- Job: carries the force of a lifting nut to two springs, which bear up a laboratory heater.
- Datum: lead screw's axis, at this part's underside; mm.
- Nut: body 20 across passes up through the part; flange 38 across lies under it, with three M4 threads on a 14.5 radius at 90°, 210° and 330° from +x.
- Guide rods, 9.92 thick, at x ±50 slide 14 through the part. Springs, 16 outside and 13.6 inside, press on top with 20 to 33 N each. Collars, 20 across, bear from below; they end the downward stroke, also with the motor stalled at 220 N.
- Two shoulder screws with M6 ends and 8 mm shoulders hang from (36, 24) and (−36, −24). They end the upward stroke, with the motor stalled at 220 N.
- A proximity switch, 8 across, looks along y at the part's edge from y 22.8, at x −25, z 2. It needs a gap under 1 and must lose the edge when it sinks 2 to 3.
- Warm, and oil may drip.
- 60 a year.

The main load is the stalled motor against both collars at the foot of the stroke, 110 N on each at x ±50; the shoulder screws take as much at the top, but at x ±36. I choose a flat plate, 124 × 44 × 6 mm. Its weakest section runs through the nut's hole and one screw hole, where 19 mm of width is left. The stress there is 110 × 50 / (19 × 6²/6) ≈ 48 MPa, or 96 if one collar touches first. Against the shoulder screws it is 110 × 36 / (19 × 6²/6) ≈ 35 MPa, or 70 if one screw touches first; all are low for 304 steel.

The 6 mm also gives the M6 screws six turns of thread. Stainless steel needs no coating that the springs could rub off. The outline is cut by laser, and the holes are drilled and tapped in a jig.

The rod holes are 10.3 mm: free on the rods, yet small enough to leave a full seat for the springs above and the collars below. The nut's hole is 20.4 mm. The shoulder screws lie outside the 44 mm width, so each gets a round ear of 9 mm radius instead of a wider plate. The rear edge is straight at y 22, which leaves the switch a gap of 0.8 mm.

The part in CadQuery (millimetres):

```python
"""Yoke."""

import math
import cadquery as cq

SIDES = (-1, 1)
CLEAR = {3: 3.4, 4: 4.5, 5: 5.5, 6: 6.6, 10: 11}
ROD_X = 50
ROD_D = 10
ROD_SPIGOT = 8
ROD_HOLES = [((-ROD_X, 0), ROD_SPIGOT), ((ROD_X, 0), ROD_SPIGOT + 0.3)]  # places of the guide rods; the sizes beside them are not used here
NUT_D = 20
NUT_SCREWS = [(14.5 * math.cos(a), 14.5 * math.sin(a)) for a in map(math.radians, (90, 210, 330))]
YOKE = (124, 44)
YOKE_T = 6
STOP_SCREWS = [(36 * s, 24 * s) for s in SIDES]

YOKE_HOLES = [(NUT_SCREWS, CLEAR[4]), ([p for p, _ in ROD_HOLES], ROD_D + 0.3)]

yoke = (
    cq.Workplane("XY")
    .box(*YOKE, YOKE_T, centered=(True, True, False))
    .edges("|Z")
    .fillet(10)
    .union(cq.Workplane("XY").pushPoints(STOP_SCREWS).circle(9).extrude(YOKE_T))
    .cut(cq.Workplane("XY").circle(NUT_D / 2 + 0.2).extrude(YOKE_T))
)
for spots, d in YOKE_HOLES + [(STOP_SCREWS, 6)]:
    yoke = yoke.cut(cq.Workplane("XY").pushPoints(spots).circle(d / 2).extrude(YOKE_T))

result = yoke
```
